- Shoulder piece of an inflatable arm: it holds the air-filled upper link and swings with it.
- Datum: the point where the link's axis crosses the level shoulder axis.
- Link: 94.8 mm across when filled, with a flat seam on each side, 102 mm over both. Foam 6 mm thick goes round it and should be squeezed by about a third.
- Two shafts on the shoulder axis: flanges 38 mm across seated 60 mm from the datum, spigots 12 x 4 mm, four M4 screws on a 27 mm circle.
- One fixed 5 mm pin on each side, 29 mm below the shoulder axis, its tip 53.5 mm from the datum. The pins must stop the link 35.5° below level and 45° above.
- Two 6 mm air tubes leave the link's underside, 9 mm before and behind the shoulder axis.
- A guard ring on each end: four M3 screws on a 115 mm circle.
- Uprights stand 152 mm apart.
- Torque 6.5 N m at most, through one shaft. Two a year.

Foam and link set the bore. At 103 mm the 6 mm foam is pressed to about 4.1 mm, and the seams still pass with 0.5 mm on each side.

I turn the cuff from PVC tube, 126 mm outside and 74 mm long, and mill the rest. The 11.5 mm wall has room for the M3 threads in its ends. Two spot faces, 39 mm across, give the shaft flanges a flat seat. One flange carries the torque: 6.5 / (4 x 0.0135) = 120 N a screw, modest for M4 in this wall.

The stops are curved grooves 6 mm wide in both sides, so the pins need no extra bracket. The groove floor is 53 mm from the middle, 0.5 mm beyond the pin's tip. At the lower end the pin bears over about 4.8 mm: 224 / (5 x 4.8) = 9 MPa, which rigid PVC takes.

Two 14 mm holes let the air tubes out with 4 mm of play all round.

CAD program (build123d, mm):

```python
"""Cuff. The link runs along x; the shafts sit on two spot faces on y."""

import math
from build123d import *

DROOP = 35.5  # upper link below level
DROOP_MOST, LIFT_MOST = DROOP, 45  # the lower stop keeps the link 1 mm off the rim of the turntable on which the uprights stand
STOP_W = 6
KEEPER_R = 29
CUFF_D, CUFF_BORE, CUFF_L, CUFF_SEAT = 126, 103, 74, 60
KEEPER_FLOOR, KEEPER_LAG = 53, 0.9  # the pins' grooves: floor, and degrees by which their end centres fall short
RING_PCD = 115
PORT_X, PORT_CLEAR_D = 9, 14  # fill stem behind the axis, sensor hose before it
FLANGE_D = 38
FLANGE_PCD = 27
SPIGOT_D = 12
SPIGOT_L = 4
PITCH = {3: 0.5, 4: 0.7, 5: 0.8}
LEAD = 0.5  # lead-in chamfer
DOWN = (Align.CENTER, Align.CENTER, Align.MAX)


def polar(r, angle, across=0):
    a = math.radians(angle)
    return r * math.cos(a) - across * math.sin(a), r * math.sin(a) + across * math.cos(a)


def circle_of(pcd, count, start=45):
    return [polar(pcd / 2, start + 360 * k / count) for k in range(count)]


FLANGE_HOLES = circle_of(FLANGE_PCD, 4)
RING_HOLES = circle_of(RING_PCD, 4, 0)
KEEPER_ARC = [polar(KEEPER_R, a - 90) for a in (KEEPER_LAG - LIFT_MOST, 0, DROOP_MOST - KEEPER_LAG)]
CUFF_TAPS = [((s * CUFF_L / 2, y, z), (-s, 0, 0), 3, 8) for s in (-1, 1) for y, z in RING_HOLES]


def facing(at, normal, x_dir=None):
    """A place whose z points along normal."""
    return Plane(origin=at, z_dir=normal, x_dir=x_dir).location


def bore(places, d, depth, lead=0):
    with Locations(*places):
        Cylinder(d / 2, depth, align=DOWN, mode=Mode.SUBTRACT)
        if lead:
            Cone(d / 2, d / 2 + lead, lead, align=DOWN, mode=Mode.SUBTRACT)


def tap_blind(taps):
    """Blind threads, the core drilled three pitches deeper."""
    for at, along, m, depth in taps:
        mouth = [facing(at, -Vector(along))]
        bore(mouth, m, depth)
        bore(mouth, m - PITCH[m], depth + 3 * PITCH[m])


SEAT_D = FLANGE_D + 1

with BuildPart() as cuff:
    with BuildSketch(Plane.YZ):
        Circle(CUFF_D / 2)
        Circle(CUFF_BORE / 2, mode=Mode.SUBTRACT)
    extrude(amount=CUFF_L / 2, both=True)
    chamfer(cuff.edges().filter_by(GeomType.CIRCLE), LEAD)
    for s in (-1, 1):
        bore([facing((0, s * CUFF_D / 2, 0), (0, s, 0))], SEAT_D, CUFF_D / 2 - CUFF_SEAT)
        bore([facing((0, s * CUFF_SEAT, 0), (0, s, 0))], SPIGOT_D, SPIGOT_L + 1, LEAD)
        bore([facing((x, s * CUFF_SEAT, z), (0, s, 0)) for x, z in FLANGE_HOLES], 4, 12)
        bore([facing((s * PORT_X, 0, -CUFF_D / 2), (0, 0, -1))], PORT_CLEAR_D, 14)
        with BuildSketch(Plane.XZ.offset(s * KEEPER_FLOOR)):
            SlotArc(Edge.make_three_point_arc(*KEEPER_ARC), STOP_W)
        extrude(amount=s * (CUFF_D / 2 - KEEPER_FLOOR), mode=Mode.SUBTRACT)
    tap_blind(CUFF_TAPS)

result = cuff.part
```
